This part carries the pull of a small air cylinder through a 19 mm plate to a slider on the other side, which works a wafer lift.

Datum: middle of the part's seat on the slider; x toward the cylinder, z toward the plate.

- Slider: flat seat 12 mm square, 6 mm thick, with a 4.5 mm hole at the datum, countersunk from behind.
- Plate: from z = 1 to 20, with a slot 13.4 mm wide. The part travels 32 mm along it.
- Cylinder rod: 3.175 mm thick, axis at z = 31, end at x = -1.25. A round nut, 4.9 mm across and 4 mm long, sits flush on that end.
- A plug, M6 x 0.5 and 3.4 mm long, closes the space behind the rod.

The rod may lie 0.3 mm off its axis and must not be bent. Air pulls with up to 25 N; a spring pushes back. The fitter wants to see the nut. Clean room, 300 a year.

The pull acts 31 mm above the seat, so the part is a plain post, 9.5 mm square and 34.8 mm high, milled from 6061 bar and anodised. It passes the plate's slot with 1.95 mm free on each side.

At the foot, 25 N x 31 mm = 775 N·mm. Round the screw's thread that gives about 5.5 MPa, so one M4 screw from the slider's far side is enough. It pulls with 775 / 4.75 = 163 N.

A rod screwed straight into the post would be bent by any error between cylinder and slider. The nut therefore lies loose in a 5.5 mm chamber, with 0.3 mm all round, and the rod passes a 3.8 mm hole. The 2 mm wall left in front takes the pull.

The chamber's 5.5 mm is also the core size of the plug's M6 x 0.5 thread, so one bore serves both. A 1.5 mm hole in the side shows the nut.

The part in build123d (millimetres):

```python
"""Finger."""

from build123d import *

PITCH = {1.6: 0.35, 2: 0.4, 2.5: 0.45, 3: 0.5, 4: 0.7, 5: 0.8}
CYLINDER_Z = 11
ROD_D = 3.175
ROD_THREAD = 6
FINGER_W = 9.5
FINGER_TOP = 14.8
FINGER_EYE_X, FINGER_EYE_D = 1, 1.5
ROD_FLOAT = 0.3
ROD_NUT_D = 4.9
ROD_NUT_L = 4
ROD_WAY_D = round(ROD_D + 2 * ROD_FLOAT, 1)
FINGER_PLUG_D = 6
FINGER_PLUG_PITCH = 0.5
FINGER_PLUG_L = 3.4
SLIDER_Z = (-26, -20)
X, Y, Z = Vector(1, 0, 0), Vector(0, 1, 0), Vector(0, 0, 1)
UPRIGHT = (Align.CENTER, Align.CENTER, Align.MIN)


def aim(at, way, across=None):
    """A place at a point, with its z along way and its x along across."""
    return Plane(origin=at, x_dir=across, z_dir=way).location


def core_drill(d, pitch):
    return round((d - pitch) * 20) / 20


def boss(at, way, d, length, mode=Mode.ADD):
    with Locations(aim(at, way)):
        Cylinder(d / 2, length, align=UPRIGHT, mode=mode)


def drill(at, way, d, depth):
    boss(at, way, d, depth, Mode.SUBTRACT)


def tap(at, way, d, depth, pitch=None):
    """A blind thread; its core hole runs on for the tap's lead."""
    pitch = pitch or PITCH[d]
    drill(at, way, core_drill(d, pitch), depth + 2 * pitch)
    drill(at, way, d, depth)


half, axis = FINGER_W / 2, CYLINDER_Z - SLIDER_Z[1]
with BuildPart() as finger:
    Box(FINGER_W, FINGER_W, FINGER_TOP - SLIDER_Z[1], align=UPRIGHT)
    drill((FINGER_EYE_X, -half, axis), Y, FINGER_EYE_D, half)
    tap((0, 0, 0), Z, 4, 9)

    # Floating coupling: the rod's nut lies loose in a chamber, between the front wall and a plug
    drill((-half, 0, axis), X, ROD_WAY_D, FINGER_W)
    drill((-half, 0, axis), X, ROD_NUT_D + 2 * ROD_FLOAT, FINGER_W - ROD_THREAD + ROD_NUT_L)
    drill((-half, 0, axis), X, FINGER_PLUG_D, FINGER_PLUG_L + 2 * FINGER_PLUG_PITCH)

result = finger.part
```
